In a pair of small pruning shears, this handle lies in the palm and carries the cutting blade. The pivot is the origin, z = 0 the shear plane, and the grip runs along +x on the +y side. The blade's tang, 8 by 2.8 mm, lies on the front of z = 0 at 14.5° to x, with M4 screws at (19.7, 8.3) and 11 mm further on, into locknuts 7 mm across flats. A coil spring of 9.5 mm outside and 8 mm bore seats at (42, 7) and pushes along y with 14 N. The jaws must stop 1.3° past shut, against the mirrored handle, and at 34° open, where the back of the 2.8 mm counter plate behind the blade comes round about 10 mm from the pivot. A latch tooth pulls on the tail near (100, 9) with 6 N. The palm presses with 300 N at x = 75, often wet. Yearly need: 100,000.

A die casting in A380 forms the grip, both stops, the spring post, the nut pockets and the tail notch in one shot, which 100,000 a year justifies. It is tumbled and powder coated for wet use. The tang recess is 8.15 mm wide with drafted walls, so the walls hold the blade's angle and the screws only clamp.

A 6 mm lug at x = 25 ends the closing stroke. For opening, a heel 4.5 mm thick reaches behind the blade, its end cut to the outline of the counter plate's back at 34°, so they meet on a face and not at a point. It is meant for the spring's push, not for a hard pull on the handles.

The tail is hooked, and its notch leaves the latch room until the lugs meet. A 3 mm shelf closes the back of that gap. A ridge ahead of the grip stops the thumb. Behind the recess the bar is about 10 by 9.4 mm and sees some 70 MPa.

The part in FreeCAD (millimetres):

```python
"""Palm handle."""

import FreeCAD as App
import Part
from FreeCAD import Vector
from math import cos, radians, sin, tan

X, Y, Z = Vector(1, 0, 0), Vector(0, 1, 0), Vector(0, 0, 1)
TANG = App.Placement(Vector(19.7, 8.3, 0), App.Rotation(Z, 14.5))  # first screw, and the tang's slant
TANG_W, TANG_END, SCREW_PITCH = 8, 13, 11
THROAT_R, NECK_R = 6, 15  # blends into the tang's inner and outer edge; the throat is eased for strength
CORED_HOLE = 4.5
HOOK_HOLLOW = [(-3.7, 8.9, 5), (-8.3, 2.4, 9), (-9, -3, 5), (-24.5, -9.2, 23)]  # behind the blade
HOOK_BACK = [(-42.7, 1.9, 1.3), (-44.6, -0.2, 1.3), (-23.7, -22.8, 37), (7.6, -5.6, 9)]
HOOK_THROAT, HOOK_NECK = -8.8, -13.5  # along the tang
HANDLE_HALF, HANDLE_TAPER = 5.4, (0.004, 0.033)  # half the thickness at the pivot, and its fall along x and y
DRAFT, RIM_DRAFT = 3, 1.5
RECESS_PLAY, RECESS_END_PLAY = 0.15, 0.3  # the coat fills the play across, so the tang seats snugly between the drafted walls
FULLNESS = 1.1  # of the rounded edges: 0.71 is an ellipse, more is squarer
BOSS_R, POCKET_AF, POCKET_TURNS = 5, 7.3, (-20, -40)  # pockets for ISO 10511 M4 nuts
BOSS_TOP, POCKET_FLOOR = 5.7, 1.2  # the screw passes right through the nut's nylon ring
LUG_X, LUG_L, LUG_T = 25, 6, 4.5
POST_D, POST_L = 7.6, 7
COLLAR_D, COLLAR_L, FLARE_L = 9.2, 0.6, 1.6  # the post flares to a collar that seats the straight spring
PEG_GRIP, PEG_ROOT_L, PEG_TIP_D, PEG_L = 0.2, 1, 6, 5  # the end coil is sprung over the peg's root
STOP_HEEL = [(-4, TANG_W / 2), (-15.2, TANG_W / 2), (-10.2, -2), (-4, -2.8)]  # along and across the tang, behind the blade
STOP_HEEL_T = 4.5
SHELF, SHELF_T = [(96.6, 9), (101.2, 16.6), (98.6, 19.4), (95.5, 14)], 3  # behind the gap in the tail's notch
NOSE_AND_INSIDE = [(18.6, 14.8, 2.8), (14.3, 15.9, 2.2), (11.9, 13.6, 1.7), (12.8, 9.5, 1.5), (13.7, 5, 1.5), (14.4, 1.9, 1.5),
                   (16.5, 0.2, 1.8), (22, 0.8, 2.5), (28.1, 2.7, 3.2), (37.5, 7.1, 3.7), (45.9, 10.9, 3.8), (57, 15.3, 3.8),
                   (68, 18.7, 3.7), (78, 20.1, 3.6), (85.1, 19, 3.6)]
GRIP_BACK = [(93.7, 24.1, 3.6), (86.1, 27.2, 3.6), (79, 28.1, 3.6), (68, 27, 3.7), (57, 24.7, 3.8)]
HOOKED_TAIL = [(90.9, 16.4, 3.4), (93.6, 11.8, 2.4), (95, 7.1, 1.8), (97.1, 4.6, 1.6), (100, 4.3, 1.5), (101.9, 5.9, 1.2),
               (102.1, 8.2, 0.8), (101.1, 9.6, 0.7), (99.2, 8.4, 0.8), (97.5, 8.6, 0.9), (97.2, 11.8, 1), (98.4, 14.4, 1),
               (99.8, 16.7, 0.8), (100.2, 18.4, 1), (97.6, 20.6, 2.8)]  # the notch clears the latch at SQUEEZE
THUMB_RIDGE = [(47, 21.7, 3.8), (41, 20.5, 3.6), (38, 21.4, 3.1), (35.4, 22.4, 2.6), (33.2, 20.9, 2.6), (30.2, 17.3, 2.8),
               (25, 15.4, 3)]
SPRING_X = 42
SPRING_L = 14
WIRE_D = 0.75
SPRING_D = 9.5
SPRING_BORE = SPRING_D - 2 * WIRE_D
OPEN = 34
SQUEEZE = 1.3  # the bare lugs meet: room for the 0.5° squeeze that frees the latch's tooth, their coat and the castings' scatter
SCREWS = [TANG * App.Placement(Vector(k * SCREW_PITCH, 0, 0), App.Rotation()) for k in range(2)]
POCKETS = [screw * App.Placement(Vector(0, 0, -POCKET_FLOOR), App.Rotation(Z, turn)) * App.Placement(Vector(), App.Rotation(X, 180))
           for screw, turn in zip(SCREWS, POCKET_TURNS)]


def on_tang(along, across):
    return TANG.multVec(Vector(along, across, 0))


TANG_TIP = [on_tang(TANG_END, -TANG_W / 2), on_tang(TANG_END + TANG_W / 2, 0), on_tang(TANG_END, TANG_W / 2)]


def placed(shape, place):
    shape = shape.copy()
    shape.Placement = place * shape.Placement
    return shape


def polygon(corners):
    return Part.Face(Part.makePolygon(corners + corners[:1]))


def drafted(face, height, draft):
    """The face extruded along z, narrowing by the draft angle."""
    end = face.makeOffset2D(-abs(height) * tan(radians(draft))).translated(Vector(0, 0, height))
    return Part.makeLoft([face.Wires[0], end.Wires[0]], True, True)


def hook_blank():
    corners = [(on_tang(HOOK_NECK, TANG_W / 2), NECK_R),
               *[(Vector(x, y, 0), radius) for x, y, radius in HOOK_HOLLOW + HOOK_BACK],
               (on_tang(HOOK_THROAT, -TANG_W / 2), THROAT_R)]
    points = [TANG_TIP[-1], *[c[0] for c in corners], TANG_TIP[0]]
    edges = []
    last = TANG_TIP[-1]
    for before, corner, after, (_, radius) in zip(points, points[1:], points[2:], corners):
        back, ahead = (before - corner).normalize(), (after - corner).normalize()
        half_angle = back.getAngle(ahead) / 2
        reach = radius / tan(half_angle)
        start, end = corner + back * reach, corner + ahead * reach
        middle = corner + (back + ahead).normalize() * (radius / sin(half_angle) - radius)
        edges += [Part.LineSegment(last, start).toShape(), Part.Arc(start, middle, end).toShape()]
        last = end
    edges += [Part.LineSegment(last, TANG_TIP[0]).toShape(), Part.Arc(*TANG_TIP).toShape()]
    return Part.Face(Part.Wire(edges))


def closed_spline(poles):
    """The closed cubic spline with these control points, as a wire with an edge for each span."""
    edges = []
    for a, b, c, d in zip(*(poles[k:] + poles[:k] for k in range(4))):
        start, end = (a + b * 4 + c) * (1 / 6), (b + c * 4 + d) * (1 / 6)
        chord = (end - start).Length
        span = Part.BSplineCurve()
        span.buildFromPolesMultsKnots([start, (b * 2 + c) * (1 / 3), (b + c * 2) * (1 / 3), end], [4, 4], [0, chord], False, 3)
        edges.append(span.toShape())
    return Part.Wire(edges)


def rounded_body(outline, half, taper=(0, 0)):
    """A body that is widest along its outline, on the parting at z = 0, and rounds over to a flat crest on each side."""
    rim = [Vector(x, y, 0) for x, y, _ in outline]
    inward = [Vector(before.y - after.y, after.x - before.x, 0).normalize()
              for before, after in zip(rim[-1:] + rim, rim[1:] + rim[:1])]
    shoulder = [p + way * (half * tan(radians(RIM_DRAFT))) for p, way in zip(rim, inward)]
    crest = [p + way * row[2] for p, way, row in zip(rim, inward, outline)]
    shoulder, crest = [[Vector(p.x, p.y, half - taper[0] * p.x - taper[1] * p.y) for p in row] for row in (shoulder, crest)]
    sections = []
    for k in range(17):
        t = k / 16
        low, mid, high = (1 - t) ** 2, 2 * FULLNESS * t * (1 - t), t ** 2
        sections.append(closed_spline([(r * low + s * mid + c * high) * (1 / (low + mid + high))
                                       for r, s, c in zip(rim, shoulder, crest)]))
    upper = Part.makeLoft(sections, True, False, False, 8)
    return upper.fuse(upper.mirror(Vector(), Z))


def recess_outline(width, z):
    x, r = TANG_END + RECESS_END_PLAY, width / 2
    return Part.Wire([
        Part.LineSegment(Vector(-x, -r, z), Vector(x, -r, z)).toShape(),
        Part.Arc(Vector(x, -r, z), Vector(x + r, 0, z), Vector(x, r, z)).toShape(),
        Part.LineSegment(Vector(x, r, z), Vector(-x, r, z)).toShape(),
        Part.Arc(Vector(-x, r, z), Vector(-x - r, 0, z), Vector(-x, -r, z)).toShape(),
    ])


def handle(outline):
    """What both castings share: the grip, stop lug, spring post, nut pockets and tang recess."""
    lug = Part.makeBox(LUG_L, LUG_L, LUG_T, Vector(LUG_X - LUG_L / 2, 0, -LUG_T / 2))
    lug = lug.makeFillet(1, lug.Edges).rotated(Vector(), Z, SQUEEZE / 2)

    root = (SPRING_BORE + PEG_GRIP) / 2
    profile = [(0, -PEG_L), (PEG_TIP_D / 2, -PEG_L), (root, -PEG_ROOT_L), (root, 0), (COLLAR_D / 2, 0), (COLLAR_D / 2, COLLAR_L),
               (POST_D / 2, FLARE_L), (POST_D / 2, POST_L), (0, POST_L)]
    post = polygon([Vector(SPRING_X, SPRING_L / 2 + y, r) for r, y in profile]).revolve(Vector(SPRING_X, SPRING_L / 2, 0), Y, 360)
    peg_tip = min(post.Faces, key=lambda face: face.CenterOfMass.y)
    post = post.makeFillet(1, peg_tip.Edges)

    boss = Part.makeCone(BOSS_R + 0.2, BOSS_R, BOSS_TOP - POCKET_FLOOR)
    boss_end = max(boss.Faces, key=lambda face: face.CenterOfMass.z)
    boss = boss.makeFillet(0.5, boss_end.Edges)

    corner_r = (POCKET_AF - 2 * 0.5) / cos(radians(30)) / 2
    hexagon = polygon([Vector(corner_r * cos(radians(60 * k)), corner_r * sin(radians(60 * k)), 0) for k in range(6)])
    pocket = drafted(hexagon.makeOffset2D(0.5), BOSS_TOP, -DRAFT)

    recess_w = TANG_W + RECESS_PLAY
    recess = Part.makeLoft([recess_outline(recess_w, 0),
                            recess_outline(recess_w + 2 * BOSS_TOP * tan(radians(DRAFT)), BOSS_TOP)], True, True)
    hole = Part.makeCylinder(CORED_HOLE / 2, 4 * BOSS_TOP, Vector(0, 0, -2 * BOSS_TOP))

    casting = rounded_body(outline, HANDLE_HALF, HANDLE_TAPER).fuse(lug).fuse(post)
    for place in POCKETS:
        casting = casting.fuse(placed(boss, place))
    for place in POCKETS:
        casting = casting.cut(placed(pocket, place))
    casting = casting.cut(placed(recess, TANG))
    for screw in SCREWS:
        casting = casting.cut(placed(hole, screw))
    return casting


# its end is shaped to the back of the hook, which it meets at OPEN
hook = hook_blank().mirror(Vector(), Y).rotated(Vector(), Z, -OPEN)
heel = polygon([on_tang(*corner) for corner in STOP_HEEL]).cut(hook).Faces[0].extrude(Vector(0, 0, -STOP_HEEL_T))
heel_tip = min(heel.Edges, key=lambda edge: edge.BoundBox.XMax)
heel = heel.makeFillet(0.3, [heel_tip])
heel_top = max(heel.Faces, key=lambda face: face.CenterOfMass.z)
shelf = polygon([Vector(x, y, 0) for x, y in SHELF]).makeOffset2D(-0.6).makeOffset2D(0.6)
palm = (
    handle(NOSE_AND_INSIDE + HOOKED_TAIL + GRIP_BACK + THUMB_RIDGE)
    .fuse(drafted(heel_top, -STOP_HEEL_T, RIM_DRAFT))
    .fuse(drafted(shelf, -SHELF_T, DRAFT))
    .removeSplitter()
)

result = palm
Part.show(result)
```
